At the tip of a camera crane's boom, this horizontal arm carries the motorised head. Take the head's vertical pan axis and the arm's underside as datums. Two upright side plates, 88 mm apart inside, hold it by M8 screws 239, 297 and 355 mm behind the axis, 10 mm up; they end 219 mm behind it. Below, the head's mount has a 90 mm spigot, 3 mm high, and six M6 threads on a 78 mm circle. Cable plugs up to 24 mm across pass down the axis. The boom's cables rise 205 to 290 mm behind it, within 40 mm of width. On top sit a socket bracket (two M5, 129 mm behind, 28 mm apart) and a level sensor (two M3, 313 and 353 mm behind). Head and camera weigh 27 kg, and panning twists with up to 105 N m. Sixty a year; weight here must be counterbalanced.

All the interfaces lie on one flat piece, so the arm is milled from 20 mm 6061 plate, and its edge threads are tapped in a jig.

It is 88 mm wide between the side plates, narrows to 50 mm to save weight, and ends in a 100 mm disc round the head's spigot. There it has a 3 mm recess, six counterbored holes and a 44 mm hole for the plugs. An 85 × 40 mm window passes the boom's cables.

The window leaves 48 mm of width, the weakest section under the hanging load. The head's 265 N at 219 mm gives 58 N m, or 18 MPa. Panning torque adds about 13 MPa in the waist.

Stiffness sets the thickness: the head sinks about 0.4 mm on a 50 mm wide arm, where 12 mm plate would give 1.9 mm.

The M8 edge threads are 17.5 mm deep. Their drill stops 2.75 mm short of the window.

The part in CadQuery (millimetres):

```python
"""Nose arm. Origin on the head's pan axis, z = 0 its underside."""

import cadquery as cq

PILOT = 3
LEVEL_PITCH = 40
NOSE_GAP = 88
NOSE_ARM_T = 20
NOSE_ARM_START = 35
NOSE_ARM_WAIST = 50
NOSE_SCREWS = (50, 108, 166)
HEAD_X = 405
NOSE_ARM_WINDOW, NOSE_LEVEL_X = (115, 200, 40), 72
NOSE_ARM_HOLE = 44
BRACKET_X = -105
BRACKET_SCREWS = (24, 14)
MOUNT_D = 90
MOUNT_CIRCLE = 78
PITCH = {3: 0.5, 4: 0.7, 5: 0.8, 6: 1, 8: 1.25, 10: 1.5, 12: 1.75, 16: 2}
CLEARANCE = {3: 3.4, 4: 4.5, 5: 5.5, 6: 6.6, 8: 9, 10: 11, 12: 13.5}
COUNTERBORE = {5: 10, 6: 11, 8: 15, 10: 18}
SIDES = (-1, 1)  # near, far


def tapped(body, face, points, m, depth):
    """Blind threads, drilled three pitches deeper."""
    return (
        body.copyWorkplane(face)
        .pushPoints(points)
        .cboreHole(round(m - PITCH[m], 1), m, depth, depth + 3 * PITCH[m])
    )


def recess(d, depth, lead=0.5):
    """A round seat on the z axis, with its lead-in."""
    r = d / 2
    return (
        cq.Workplane("XZ")
        .polyline([(0, 0), (r + lead, 0), (r, lead), (r, depth), (0, depth)])
        .close()
        .revolve(360, (0, 0), (0, 1))
    )


root, wide, waist = NOSE_ARM_START - HEAD_X, NOSE_GAP / 2, NOSE_ARM_WAIST / 2
first, last, across = NOSE_ARM_WINDOW
shoulder, neck = last - HEAD_X, last + 65 - HEAD_X
top = cq.Workplane("XY", origin=(0, 0, NOSE_ARM_T))

arm = (
    cq.Workplane("XY")
    .polyline([(root, -wide), (shoulder, -wide), (neck, -waist), (0, -waist), (0, waist), (neck, waist), (shoulder, wide), (root, wide)])
    .close()
    .extrude(NOSE_ARM_T)
    .union(cq.Workplane("XY").circle(MOUNT_D / 2 + 5).extrude(NOSE_ARM_T))
    .edges("|Z")
    .edges(cq.selectors.BoxSelector((neck - 1, -waist - 1, -1), (0, waist + 1, NOSE_ARM_T + 1)))
    .fillet(40)
)

# the boom's cables rise through it
window = (
    cq.Workplane("XY", origin=(first - HEAD_X, 0, 0))
    .box(last - first, across, NOSE_ARM_T, centered=(False, True, False))
    .edges("|Z")
    .fillet(12)
)
arm = arm.cut(window).cut(recess(MOUNT_D + 0.04, PILOT))
arm = arm.copyWorkplane(top).circle(NOSE_ARM_HOLE / 2).cutBlind(-NOSE_ARM_T)  # passes the head's plugs

arm = tapped(arm, top, [(BRACKET_X - BRACKET_SCREWS[0], side * BRACKET_SCREWS[1]) for side in SIDES], 5, 11)
arm = (
    arm.copyWorkplane(top)
    .polarArray(MOUNT_CIRCLE / 2, 30, 360, 6)
    .cboreHole(CLEARANCE[6], COUNTERBORE[6], 6 + 0.5)
)
arm = tapped(arm, top, [(NOSE_LEVEL_X - HEAD_X + side * LEVEL_PITCH / 2, 0) for side in SIDES], 3, 7)
for side in SIDES:
    flank = cq.Workplane(cq.Plane(origin=(0, side * wide, NOSE_ARM_T / 2), xDir=(1, 0, 0), normal=(0, side, 0)))
    arm = tapped(arm, flank, [(x - HEAD_X, 0) for x in NOSE_SCREWS], 8, 17.5)

result = arm
```
